- Shuts room light out of a spectrophotometer's sample well. One hand lifts it with less than 10 N, and it must stay open.
- Datum: hinge axis, midway between two knuckles at x ±75; y forward, z up, in mm.
- Each knuckle has a 3 mm pin between lugs 17.1 apart. Its stop is an upright wall 7.5 in front of the axis, with its top at z −7. The lid opens 122°.
- The case's top slopes down 22° to the front. Its rim lies 4 below the lid's outer surface and has a groove 4 wide and 2 deep all round except at a notch in the side, starting 6.5 inside the outline at the front and the +x side; its rear run starts at y 20 and its −x run at x −96.5. A blank shuts the notch up to the rim. A front ledge at z −128.5 carries the shut lid.
- Cuvettes circle an axis at (0,114), out to radius 52, with their tops at z −70.
- Room: x −105 to 133, y −17 to 250, z up to 16.
- Splashes of water and ethanol. 1,500 a year.

A light-tight shell that one hand can lift is the aim. It is moulded in ABS V0 with 3.5 mm walls and painted black inside, so that stray light is absorbed.

A 1.5 mm rib all round dips 1.5 mm below the case's rim into the groove. Light would have to turn round it, yet more than 1 mm of play on either side lets the lid shut freely. Side and front skirts lap over the case.

Four ears with 3.2 mm bores turn on the pins. Each has a flat that stands upright at 122° and meets the knuckle's wall. The shell's centre of mass lies about 18° below level when shut, so it balances near 108° and then rests on the stop by its own weight.

Fingers catch the steep end of a scoop about 12 mm deep. Below it the cuvettes still have about 5 mm. About 276 cm³ of V0 ABS at 1.17 g/cm³ weighs 3.2 N, which acts 135 mm from the axis. A hand that lifts square to its 185 mm arm needs 3.2 × 135 / 185 = 2.3 N. But the scoop's end is nearly upright, so fingers can lift on it only by friction; a bare forward pull acts 51 mm from the axis and needs 3.2 × 135 / 51 = 8.5 N. The true force lies between the two, under 10 N, to be tested.

CAD program (FreeCAD, mm):

```python
"""Lid, drawn in the whole instrument's coordinates: the brief's datum lies at (95, 133, 205)."""

import math
import FreeCAD as App
import Part
from FreeCAD import Vector

WALL, LID_WALL, FLANGE, DRAFT, EDGE_R = 3, 3.5, 2.5, 1, 2.5
HALF, CORNER_Y, FRONT_Y = 227.5, 348, 381
FRONT_R = (HALF**2 + (FRONT_Y - CORNER_Y) ** 2) / (2 * (FRONT_Y - CORNER_Y))
SEAM = 74
TOP = 215
CROWN_Y, CROWN_R, SLOPE = 118, 165, 22
RIDGE_Y, RIDGE_Z, RIDGE_R, RIDGE_END = 133, 199.5, 19.5, 204
HOOD_Y, SKIRT_DROP, SKIRT_Y, REBATE = 147.5, 20, 328, 4
SPLIT_X = -9
HINGE_Z = 205
LID_OPEN = 122
TROUGH_X = 196
HINGES = (20, 170)
LUG_OFFSET = 10
EAR_R = 7.5


def prism(points, x0, x1):
    """Extrudes a polygon in (y, z) along x."""
    corners = [Vector(x0, y, z) for y, z in points]
    return Part.Face(Part.makePolygon(corners + corners[:1])).extrude(Vector(x1 - x0, 0, 0))


def block(x0, x1, y0, y1, z0, z1, draft=0):
    """A box that narrows by the draft on its way from z0 to z1."""
    low, high = 0, abs(z1 - z0) * math.tan(math.radians(draft))
    if z0 > z1:
        z0, z1, low, high = z1, z0, high, low
    # the wedge tapers along y, so it is made lying down
    wedge = Part.makeWedge(
        x0 + low, z0, low - y1, high - y1, x0 + high,
        x1 - low, z1, -y0 - low, -y0 - high, x1 - high,
    )
    return wedge.rotated(Vector(0, 0, 0), Vector(1, 0, 0), 90)


def rod(r, x0, x1, z):
    """A cylinder along x, above or below the ridge line."""
    s = Part.makeCylinder(r, x1 - x0)
    s.Placement = App.Placement(Vector(x0, RIDGE_Y, z), App.Rotation(Vector(0, 1, 0), 90))
    return s


def roof(d):
    """All that lies under the crown and the slope."""
    def crown(angle):
        a = math.radians(angle)
        return Vector(-300, CROWN_Y + (CROWN_R - d) * math.cos(a), TOP - CROWN_R + (CROWN_R - d) * math.sin(a))

    start, middle, end = crown(90 - SLOPE), crown(90 - SLOPE + 37.5), crown(90 - SLOPE + 75)
    a = math.radians(SLOPE)
    slope = start + Vector(0, 260 * math.cos(a), -260 * math.sin(a))
    arc = Part.Arc(start, middle, end).toShape()
    rest = Part.makePolygon([end, Vector(-300, end.y, 0), Vector(-300, slope.y, 0), slope, start])
    return Part.Face(Part.Wire([arc] + rest.Edges)).extrude(Vector(600, 0, 0))


def upper_tier(d):
    """The part of the upper tier that the lid is taken from, with its side and front walls."""
    height = 150
    front = Part.makeCone(
        FRONT_R - d, FRONT_R - d - height * math.tan(math.radians(DRAFT)), height,
        Vector(0, FRONT_Y - FRONT_R, SEAM),
    )
    tier = block(-50, HALF - d, 90, 450, SEAM, SEAM + height, DRAFT).common(front).common(roof(d))
    if not d:
        # the upper edges of the side and the front
        edges = [
            e for e in tier.Edges
            if e.BoundBox.ZMin > SEAM + 1 and (e.CenterOfMass.x > 200 or e.CenterOfMass.y > 330)
        ]
        tier = tier.makeFillet(EDGE_R, edges)
    return tier


def form(d):
    ridge = rod(RIDGE_R - d, -40, RIDGE_END, RIDGE_Z)
    return upper_tier(d).fuse(ridge).removeSplitter()


def hood(grow, y0, z0):
    """The room of the lid, with its side and front skirts."""
    cheek = roof(SKIRT_DROP + grow).common(
        prism([(0, 60), (SKIRT_Y - grow + 1, 60), (SKIRT_Y - grow - 11, 210), (0, 210)], -300, 300)
    )
    return prism([(y0 + 2, z0), (450, z0), (450, 330), (y0 - 2, 330)], -290, 290).cut(cheek)


def rim(d):
    """The sample well's outline, as a column."""
    column = block(SPLIT_X + 1 + d, HALF - d, HOOD_Y - 1 + d, 450, 0, 250)
    return column.common(Part.makeCylinder(FRONT_R - d, 250, Vector(0, FRONT_Y - FRONT_R, 0)))


def lid_room():
    room = hood(-0.4, HOOD_Y + 2.2, SEAM + FLANGE)
    tail = block(-50, TROUGH_X - 3.5, RIDGE_Y - 13.5, HOOD_Y + 10, HINGE_Z, 330, -0.6)
    room = room.fuse(tail).removeSplitter()
    corner = [
        e for e in room.Edges
        if abs(e.CenterOfMass.x - TROUGH_X) < 5 and abs(e.CenterOfMass.y - HOOD_Y) < 5
    ]
    room = room.makeFillet(4, corner)  # where the tail ends
    return room.common(block(SPLIT_X + 3, 300, 0, 460, SEAM, 330, -DRAFT))


def lid_form(d):
    # for the fingers
    tilt = App.Placement(Vector(92, 225, 185), App.Rotation(Vector(1, 0, 0), -SLOPE - 7))
    lie = App.Placement(Vector(0, 0, 46), App.Rotation(Vector(1, 0, 0), -90))
    scoop = Part.makeCylinder(46 + d, 170, Vector(0, 0, -40)).transformed((tilt * lie).toMatrix())
    bowl = Part.makeCone(92 + d - 130 * math.tan(math.radians(3)), 92 + d, 130, Vector(92, 220, 100))
    return form(d).cut(scoop.common(bowl))


EARS = [x + side * (LUG_OFFSET - 3.2) for x in HINGES for side in (-1, 1)]


def ear_bores():
    return [rod(1.6, x0, x1, HINGE_Z) for x0, x1 in ((-50, EARS[1] + 3), (EARS[2] - 3, 270))]


def ear_point(angle):
    a = math.radians(angle)
    return Vector(0, RIDGE_Y + EAR_R * math.cos(a), HINGE_Z + EAR_R * math.sin(a))


open_angle = math.radians(-LID_OPEN)
flat = ear_point(-LID_OPEN)
flat_end = flat + Vector(0, 20 * math.sin(open_angle), -20 * math.cos(open_angle))
round_edge = Part.Arc(ear_point(0), ear_point(-LID_OPEN / 2), flat).toShape()
outline = Part.makePolygon([
    flat,
    flat_end,  # this flat stands upright when the lid is open
    Vector(0, flat_end.y, HINGE_Z + 20),
    Vector(0, RIDGE_Y + 20, HINGE_Z + 20),
    Vector(0, RIDGE_Y + 20, HINGE_Z),
    ear_point(0),
])
ear = Part.Face(Part.Wire([round_edge] + outline.Edges)).extrude(Vector(TROUGH_X, 0, 0))
ear = ear.common(rod(RIDGE_R - LID_WALL / 2, -10, TROUGH_X + 10, RIDGE_Z))
ears = [
    ear.common(block(x - 1.7, x + 1.7, RIDGE_Y - 13.2, RIDGE_Y + EAR_R, RIDGE_Z + RIDGE_R, HINGE_Z - 10, 0.6))
    for x in EARS
]

# A band round the sample well: the lid's rib dips into a groove there and shuts out the light.
rib = rim(7.7).cut(rim(9.2)).common(roof(WALL / 2)).cut(roof(REBATE + 1.5))

lid = lid_form(0).common(lid_room()).cut(lid_form(LID_WALL))
lid = lid.multiFuse([rib] + ears).removeSplitter()
for bore in ear_bores():
    lid = lid.cut(bore)

result = lid.removeSplitter()
Part.show(result)
```
